Behind the back pad of a gym machine the upholstery's stapled edge would be in full view. This piece hides it.

Datum: centre of the pad's back face; x across, y up.
- Pad outline: 296 mm wide at the bottom, 290 mm at the top, 602 mm high, with 50 mm corners. Its back edge is rounded, and the flat begins 13 mm in.
- The upholstery ends 24 mm in from the outline.
- A steel plate, 142 mm wide, clamps this piece against the pad with two M8 screws at (0, -197) and (0, 187).
- Two M6 screw tips may stand slightly proud of that plate at (±27, -233).
- Load: squeezed only, when a user leans back with 600 N.
- Wiped with disinfectant.
- 150 a year.

Nothing here bends, because plywood backs the piece all over and the steel plate only squeezes its middle. A flat sheet is enough: 2 mm ABS, cut on a router. It needs no tool, comes in its final colour and can be wiped.

The outline follows the pad's, 13 mm in all round: 270 mm wide at the bottom, 264 mm at the top and 576 mm high, with 37 mm corners. That is exactly where the pad's flat back begins, so the sheet lies flat to its rim. It overlaps the end of the upholstery by 11 mm.

There are four 9 mm holes. Two let the M8 screws through. The other two lie over the M6 screw tips; without them a proud tip would lift the sheet off the steel plate and the pad would rock on it.

CAD program (CadQuery, mm):

```python
"""Back shell. Two more holes clear the tips of the M6 screws in the steel plate."""

import cadquery as cq

SIDES = (1, -1)
BASE_SCREWS = [(s * 27, z) for s in SIDES for z in (45, 124)]
BACK_PAD, BACK_SCREWS, BACK_PAD_Z = (296, 290, 602, 70, 50, 38), [(0, -197), (0, 187)], 357
BOARD_EDGE = 12
SHELL_T = 2

start, end, length, _, corner, _ = BACK_PAD
inset = BOARD_EDGE + 1
r = max(corner - inset, 5)
screws = BACK_SCREWS + [(x, z - BACK_PAD_Z) for x, z in BASE_SCREWS[1::2]]

result = (
    cq.Workplane("XY")
    .polyline([
        (start / 2 - inset, inset - length / 2),
        (end / 2 - inset, length / 2 - inset),
        (inset - end / 2, length / 2 - inset),
        (inset - start / 2, inset - length / 2),
    ])
    .close()
    .extrude(SHELL_T)
    .edges("|Z")
    .fillet(r)
    .faces(">Z")
    .workplane(origin=(0, 0, 0))
    .pushPoints(screws)
    .hole(9)
)
```
